Please design the stand for a vertical lift drive. A worm gearmotor hangs with its mounting face up, 72 mm above a steel base plate, and turns a lead screw above it.

Datum: the screw's axis.

- Motor: 10 mm shaft; three M6 threads on a 52 mm circle, one of them square to the direction of the base threads. The gearbox is 70 mm across and reaches 56 mm down. The motor on its side is 62 mm across and reaches 65 mm down; it lies level, square to the direction of the base threads, with its centreline 30 mm from the axis on the side away from them.
- Three M6 studded pillars stand over the motor, on the same threads, and carry the screw's bearing. All the screw's thrust passes through them: 300 N down normally, and 850 N at stall, down at the nut's upper stop and up at its lower one.
- Base plate: two M5 threads, 70 mm to one side of the axis and 44 mm apart.

The nut above is fixed first, and its place can vary by 3 mm toward or away from the base threads. The drive must follow it without strain. Dry, inside a housing; 200 a year.

The thrust acts beside its footing, so this is a bending job. I fold a Z from 6 mm S235 plate, 70 mm wide: a deck over the motor, a web beside it and a foot turned outward. It is laser-cut, folded and zinc plated.

The web's inner face is 39 mm from the axis, 4 mm clear of the gearbox. At 850 N down, the worst bending is where the foot's bend ends, 51 mm out: 43 N m on 420 mm³, or 103 MPa. At 850 N up, it is at the foot's screws, up to 73 mm out, where the slots leave 58 mm of width: 62 N m on 348 mm³, or 178 MPa. S235 yields at 235 MPa, so both hold. The upward pull also pries the foot on its outer edge, 9 mm beyond the screws, and loads each with 3.9 kN; an M5 screw of class 8.8 takes 8.2 kN.

The deck has a 14 mm hole for the shaft and three 6.6 mm holes through which the pillars' studs clamp the motor. These lie near a bend, so they are drilled after folding. The foot has two slots, 12 by 6 mm, running toward the axis. The drive settles under the nut and is then screwed down.

The model, in build123d:

```python
"""Lift bracket. Its foot is slotted: the drive finds its place under the lead nut, whatever the folds are out by, and is screwed down there."""

from math import cos, dist, radians, sin
from build123d import *

MIDDLE = [(0, 0)]
FLIP = Rot(180, 0, 0)
CLEAR = {3: 3.4, 4: 4.5, 5: 5.5, 6: 6.6, 8: 9, 10: 11}  # ISO 273 clearance holes
BRACKET_T, LIFT_DECK_H, LIFT_W, LIFT_WEB, LIFT_FOOT, LIFT_SLOT = 6, 72, 70, 39, 31, (12, 6)
LIFT_FOOT_SCREWS = [(LIFT_WEB + 31, y) for y in (-22, 22)]
WORM_SHAFT_D = 10
WORM_PCD = 52


def polar(radius, angle, about=(0, 0)):
    return about[0] + radius * cos(radians(angle)), about[1] + radius * sin(radians(angle))


def ring(diameter, count, start=45, about=(0, 0)):
    return [polar(diameter / 2, start + 360 * k / count, about) for k in range(count)]


def hinge_line(plane, a, b, thickness, radius, angle):
    a, b = plane.from_local_coords(a), plane.from_local_coords(b)
    return a, b, Axis((a + b) / 2 + plane.z_dir * (thickness + radius if angle > 0 else -radius), (b - a) * angle)


def flange_plane(plane, a, b, thickness, radius, angle):
    """The plane of the flange that is folded from the edge a-b, on its left: x along the edge from its middle, y away from the bend."""
    a, b, axis = hinge_line(plane, a, b, thickness, radius, angle)
    turn = Axis((0, 0, 0), axis.direction)
    return Plane(axis.position + ((a + b) / 2 - axis.position).rotate(turn, abs(angle)), x_dir=b - a, z_dir=plane.z_dir.rotate(turn, abs(angle)))


def fold(plane, a, b, thickness, radius, angle, length=0):
    """Adds a bend to the sheet on plane, and a plain flange of that length. A positive angle folds toward the plane's z."""
    p, q, axis = hinge_line(plane, a, b, thickness, radius, angle)
    up = plane.z_dir * thickness
    add(Solid.revolve(Face(Wire.make_polygon([p, q, q + up, p + up])), abs(angle), axis))
    flange = flange_plane(plane, a, b, thickness, radius, angle)
    if length:
        add(Solid.make_box(dist(a, b), length, thickness, Plane(flange.from_local_coords((-dist(a, b) / 2, 0)), flange.x_dir, flange.z_dir)))
    return flange


def drill(places, diameter, depth):
    """A hole at each place, down its -z like a screw's shank."""
    add([Solid.make_cylinder(diameter / 2, depth, Plane(place * FLIP)) for place in places], mode=Mode.SUBTRACT)


def at(points, z=0, frame=Location(), turn=Location()):
    return [frame * Pos(*point, z) * turn for point in points]


UP = (Align.CENTER, Align.CENTER, Align.MIN)
WORM_BOLTS = ring(WORM_PCD, 3, 0)

t, edge = BRACKET_T, LIFT_WEB - BRACKET_T
with BuildPart() as bracket:
    Box(2 * edge, LIFT_W, t, align=UP)
    web = fold(Plane.XY, (edge, LIFT_W / 2), (edge, -LIFT_W / 2), t, t, -90, LIFT_DECK_H - 3 * t)
    fold(web, (-LIFT_W / 2, LIFT_DECK_H - 3 * t), (LIFT_W / 2, LIFT_DECK_H - 3 * t), t, t, 90, LIFT_FOOT)
    drill(at(MIDDLE, t), WORM_SHAFT_D + 4, t)
    drill(at(WORM_BOLTS, t, Rot(0, 0, 90)), CLEAR[6], t)
    with BuildSketch(Plane.XY.offset(-LIFT_DECK_H)):
        with Locations(*LIFT_FOOT_SCREWS):
            SlotOverall(*LIFT_SLOT)
    extrude(amount=t, mode=Mode.SUBTRACT)

result = bracket.part
```
